Background: the landing runners of a survey drone are open tubes. Their ends would scoop up mud and catch in grass.

Requirements:
- Close one end of a tube, 14 mm outside and 12 mm inside, cut square.
- Don't stand out beyond the tube's outside, as the runner may lie on the ground.
- Slide over grass and stones without catching.
- Stay in place for good; no one needs to remove it.
- Withstand sun, rain and knocks. It carries no load from the aircraft.
- 160 a year, at very low cost and mass.

The part only seals and guides, so a small ASA print is enough; ASA stands sunlight, and 160 a year don't call for a mould.

The head is 14 mm across, flush with the tube, and 4 mm thick. Its outer edge has a 3 mm radius, so the end rides over grass instead of digging in.

The stem is 11.7 mm across, leaving 0.15 mm all round for glue and for the print's scatter. It goes 12 mm deep, which gives about 440 mm² of bond. A chamfer of 0.5 mm helps it in. A 9 mm bore leaves a wall of 1.35 mm and saves material. The plug is printed standing on its open end.

CAD program (CadQuery, mm):

```python
"""Skid plug."""

import cadquery as cq

TUBE_PLAY = 0.3
SKID_D = 14
SKID_WALL = 1
PLUG_HEAD, PLUG_DEEP = 4, 12

result = (
    cq.Workplane("XY")
    .circle(SKID_D / 2)
    .extrude(PLUG_HEAD)
    .faces(">Z")
    .edges()
    .fillet(3)
    .faces("<Z")
    .workplane()
    .circle((SKID_D - 2 * SKID_WALL - TUBE_PLAY) / 2)
    .extrude(PLUG_DEEP)
    .faces("<Z")
    .edges()
    .chamfer(0.5)
    .faces("<Z")
    .workplane()
    .hole(SKID_D - 5, PLUG_DEEP)
)
```
